The motor of a rotary indexer drives a gear on a parallel shaft, and its height must be adjustable to set the play between the gears. This part joins motor to gear case. Positions are (toward the back, up) from the motor's axis.

- Motor: 130 square flange, 12 thick; spigot 110 x 6; four M8 screws on a 145 circle, at 45 degrees. 6.3 kg, 4.8 N m.
- Its gear, 54 across, is already on the shaft and must pass through.
- Gear case face: M6 tapped holes at (±49, -83) and (±30, 75); a fixed 8 mm pin at (0, 68). An oval O-ring in this face, 80 across, runs round both shafts and needs an unbroken surface.
- Driven shaft at (13, -49): its nut, 25 across, and shaft end stand up to 5 mm out of the case.
- Also on the case's face: a cover lug that fills (60, -89) to (76, -73), and an air fitting, 17 across, at (61, 83). The cover's floor is 95 below the motor's axis.
- Travel 1 mm up and down, set finely and held while the screws are tightened.
- Oil inside. 300 a year.

I mill it from 20 mm mild steel plate. The thickness comes from the motor screws: one lies over the case's O-ring, so the M8 holes must be blind. Thread and drill run-out take 15.6 mm and leave a 4.4 mm floor.

A 58 mm hole passes the gear. The motor centres in a 110 mm seat, 6.5 deep, with a shallow step round its mouth for an O-ring. A pocket 32 mm wide and 8 deep clears the driven shaft's nut and end.

For adjustment the four M6 screws pass through upright slots, 8.4 x 6.4 mm. A 10 mm hole surrounds the fixed pin, giving 1 mm each way, and an M6 thread runs down into it from the top edge. A screw there bears on the pin, so the plate hangs from it. One turn moves the motor 1 mm; a sixth of a turn up from tight mesh gives the gears their play.

CAD program (build123d, mm):

```python
"""Motor plate. It hangs on its jack screw: let down into tight mesh, a sixth of a turn up gives the spur gears their backlash.

x runs toward the back and y up, but not from the motor's axis, which is at (-78.2, 104.3).
The gear case's face is at z = 139, the motor's at z = 159.
"""

from math import cos, radians, sin
from build123d import *

PITCH = {3: 0.5, 4: 0.7, 5: 0.8, 6: 1, 8: 1.25, 10: 1.5}
CORE = {3: 2.5, 4: 3.3, 5: 4.2, 6: 5, 8: 6.8, 10: 8.5}
THREAD_DEPTH = {3: 7, 4: 10, 5: 11, 6: 12, 8: 19, 10: 21}
CENTRE_HEIGHT = 135
MODULE = 1.5
CENTRES = 80
WORM_STATION = 65
GEAR_TEETH = 34
PLATE_FACE = 139
MOTOR_LEAN = 15
MOTOR_FACE = 159
MOTOR_CIRCLE = 145
MOTOR_SEAT = (110, 6.5)
MOTOR_GLAND = (115.6, 1.5)
NUT_ROOM = (32, 8)
GEAR_HOLE, SHIFT_SLOT, MOTOR_THREAD, MOTOR_PLATE_TOP = 58, (8.4, 6.4), 12.5, 188
JACK_X, JACK_Z, JACK_HOLE = (PLATE_FACE + MOTOR_FACE) / 2, 172, 10
MOTOR_PLATE_SIDE = [(57, 11, 4), (57, 31, 12), (65, 39, 4), (65, 169, 4), (40, MOTOR_PLATE_TOP, 4)]


def polar(radius, angle, centre=(0, 0)):
    return centre[0] + radius * cos(radians(angle)), centre[1] + radius * sin(radians(angle))


def bolt_circle(d, count, start=0, centre=(0, 0)):
    return [polar(d / 2, start + 360 * i / count, centre) for i in range(count)]


def symmetric(side, middle=0):
    return [(middle + way * u, v, radius) for way in (1, -1) for u, v, radius in side[::way]]


WORM_AT = (-WORM_STATION, CENTRE_HEIGHT - CENTRES)
MOTOR_AT = polar(MODULE * GEAR_TEETH, 90 + MOTOR_LEAN, WORM_AT)
MOTOR_SCREWS = bolt_circle(MOTOR_CIRCLE, 4, 45, MOTOR_AT)
SHIFT_SCREWS = [(MOTOR_AT[0] + side * u, z) for u, z in ((49, 21), (30, 179)) for side in (-1, 1)]
JACK_AT = (MOTOR_AT[0], JACK_Z)
MOTOR_PLATE = symmetric(MOTOR_PLATE_SIDE, MOTOR_AT[0])
FLIP = Rot(X=180)
DOWN = (Align.CENTER, Align.CENTER, Align.MAX)


def on(frame, points, level=0, facing=Rot()):
    return [frame * Pos(u, v, level) * facing for u, v in points]


def outline(points):
    with BuildSketch() as sketch:
        with BuildLine():
            Polyline([p[:2] for p in points], close=True)
        make_face()
        for u, v, radius in (p for p in points if len(p) == 3):
            fillet(sketch.vertices().sort_by_distance((u, v, 0))[0], radius)
    return sketch.sketch


def top(points, level):
    return Locations(on(Pos(), points, level))


def underside(points, level):
    return Locations(on(Pos(), points, level, FLIP))


def drill(d, depth):
    Cylinder(d / 2, depth, align=DOWN, mode=Mode.SUBTRACT)


def drill_depth(size, depth=None):
    return (depth or THREAD_DEPTH[size]) + 2.5 * PITCH[size]


def tap(size, depth=None):
    drill(size, depth or THREAD_DEPTH[size])
    drill(CORE[size], drill_depth(size, depth))


def key_outline(length, width):
    with BuildSketch() as sketch:
        SlotOverall(length, width)
    return sketch.sketch


def shift_slots():
    return [Pos(*place, MOTOR_FACE) * Rot(Z=90) * key_outline(*SHIFT_SLOT) for place in SHIFT_SCREWS]


thick = MOTOR_FACE - PLATE_FACE
with BuildPart() as plate:
    extrude(Plane.XY.offset(PLATE_FACE) * outline(MOTOR_PLATE), thick)
    with top([MOTOR_AT], MOTOR_FACE):
        drill(GEAR_HOLE, thick)
        drill(*MOTOR_SEAT)
        drill(*MOTOR_GLAND)
    with underside([WORM_AT], PLATE_FACE):
        drill(*NUT_ROOM)
    with top(MOTOR_SCREWS, MOTOR_FACE):  # blind, as the gear case's O-ring lies under one
        tap(8, MOTOR_THREAD)
    for slot in shift_slots():
        extrude(slot, -thick, mode=Mode.SUBTRACT)
    with top([JACK_AT], MOTOR_FACE):
        drill(JACK_HOLE, thick)
    with Locations(Pos(JACK_AT[0], MOTOR_PLATE_TOP, JACK_X) * Rot(X=-90)):  # M6 jack screw
        drill(6, MOTOR_PLATE_TOP - JACK_Z)

result = plate.part
```
